The right side of our benchtop module needs a frame piece that closes the rear bay, holds up a clear housing and gives the front guard something to shut against. 20 a year, indoors, wiped down, visible to the customer.

Datum: x outward from the base plate's side edge, y rearward from the piece's front face, z from the bench. M4 holes wait in:
- base edge: y 30, 140, 240 at z 39
- housing posts, behind a 6 mm pane: y 16, 89 at z 170, 300
- cross member: y 39, 53 at z 136
- rear panel: y 266 at z 62, 122

A cover switch with M3 inserts sits inside at y 233, 251, z 129. The guard's rubber pad, 10 mm across, needs a face at x 55, z 60. Behind y = 105 stay below z = 155, so that hands can lift a cassette out there. Load: half a 3 kg housing, plus 2 N m when the guard is lifted.

Two faces at right angles are wanted, one for the guard's pad and one for all the screws. One bend in 3 mm 5052-H32 sheet gives both; this alloy bends without cracking at a 4 mm inner radius. It is laser cut, tumbled and powder coated red.

The front wing reaches x = 60, so the pad sits fully on it. The side runs back 280 mm. It rises to z 324 only over the first 101 mm, where the housing is, then drops to z 150 to leave room for the hands that lift the cassette out. Its lower edge at z 32 hides the base plate's edge.

The 2 N m moment passes to base screws 210 mm apart: about 10 N, which 3 mm sheet carries easily. Holes are 4.5 mm for M4, 5 mm at the rear panel and 3.4 mm for the switch. All lie outside the 7 mm bend zone, so they can be cut flat.

The part in FreeCAD (millimetres):

```python
"""Side plate right. With two holes for the rear cover's switch."""

import FreeCAD as App
import Part
from FreeCAD import Vector

SIDES = (-1, 1)
CLEAR = {2.5: 2.9, 3: 3.4, 4: 4.5}
PANE_HOLE = 5
BASE_T, BASE_TOP = 8, 43
BASE_MID = BASE_TOP - BASE_T / 2
BAY_HALF = 140  # between the side plates
DEPTH = 430
RED_T, RED_BEND = 3, 4
WING_Y, WING_HALF, WING_TOP, WING_R, CHEEK_Z, BAY_TOP = 150, 200, 324, 32, 32, 150
CHEEK_SCREW_Y = (180, 290, 390)
MEMBER_Y = 171
MEMBER_H = 28
MEMBER_SCREW_Y = (18, 32)
MEMBER_Z = BAY_TOP - MEMBER_H / 2
PANEL_SIDE_SCREW_Z = (62, 122)
PANEL_SCREW_IN = 14
COVER_SWITCH, COVER_MAGNET, COVER_SWITCH_Y, COVER_SWITCH_PITCH, COVER_SWITCH_GAP = (12, 28, 12), (12, 28, 6), 392, 18, 3
PANE = 6
HOUSING_D = 100
HOUSING_POST = (12, 20)
BACK_T = 1
BACK_Y = WING_Y + HOUSING_D - BACK_T
HOUSING_POST_Y = (WING_Y + PANE + HOUSING_POST[1] / 2, BACK_Y - HOUSING_POST[1] / 2)
HOUSING_SIDE_SCREW_Z = (170, 300, 430)


def bend(z, length, t, r):
    """The quarter round of a right-angled bend: its legs leave along x and y from the outer corner on the z axis."""
    centre = Vector(r + t, r + t, z)
    ring = Part.makeCylinder(r + t, length, centre).cut(Part.makeCylinder(r, length, centre))
    return ring.common(Part.makeBox(r + t, r + t, length, Vector(0, 0, z)))


def holes(d, spots):
    """Cutters through the cheek, at (y, z)."""
    return [Part.makeCylinder(d / 2, RED_T + 2, Vector(-1, y, z), Vector(1, 0, 0)) for y, z in spots]


LID_Z = BAY_TOP - PANE
COVER_SWITCH_Z = LID_Z - COVER_MAGNET[2] - COVER_SWITCH_GAP - COVER_SWITCH[2] / 2
COVER_SWITCH_SCREW_Y = [COVER_SWITCH_Y + s * COVER_SWITCH_PITCH / 2 for s in SIDES]


def side_plate():
    """A wing that faces the front and a cheek that runs rearward; the outer corner between them lies on the z axis."""
    zone, step = RED_BEND + RED_T, HOUSING_D + 1
    corner = bend(CHEEK_Z, WING_TOP - CHEEK_Z, RED_T, RED_BEND)

    wing_w = WING_HALF - BAY_HALF
    wing = Part.makeBox(wing_w - zone, RED_T, WING_TOP - CHEEK_Z, Vector(zone, 0, CHEEK_Z))
    high = [e for e in wing.Edges if e.CenterOfMass.distanceToPoint(Vector(wing_w, RED_T / 2, WING_TOP)) < 0.01]
    wing = wing.makeFillet(WING_R, high)

    upper = Part.makeBox(RED_T, step - zone, WING_TOP - BAY_TOP, Vector(0, zone, BAY_TOP))
    lower = Part.makeBox(RED_T, DEPTH - WING_Y - zone, BAY_TOP - CHEEK_Z, Vector(0, zone, CHEEK_Z))
    cheek = upper.fuse(lower).removeSplitter()
    corners = [e for e in cheek.Edges
               if abs(e.CenterOfMass.x - RED_T / 2) < 0.01 and e.CenterOfMass.y > zone + 1]
    cheek = cheek.makeFillet(8, corners)

    cutters = holes(CLEAR[4], [(y - WING_Y, BASE_MID) for y in CHEEK_SCREW_Y])
    cutters += holes(CLEAR[4], [(y - WING_Y, z) for y in HOUSING_POST_Y for z in HOUSING_SIDE_SCREW_Z[:2]])
    cutters += holes(CLEAR[4], [(MEMBER_Y + y - WING_Y, MEMBER_Z) for y in MEMBER_SCREW_Y])
    cutters += holes(PANE_HOLE, [(DEPTH - PANEL_SCREW_IN - WING_Y, z) for z in PANEL_SIDE_SCREW_Z])
    cheek = cheek.cut(cutters)
    return corner.multiFuse([wing, cheek]).removeSplitter()


plate = side_plate()
plate = plate.cut(holes(CLEAR[3], [(y - WING_Y, COVER_SWITCH_Z) for y in COVER_SWITCH_SCREW_Y]))

result = plate
Part.show(result)
```
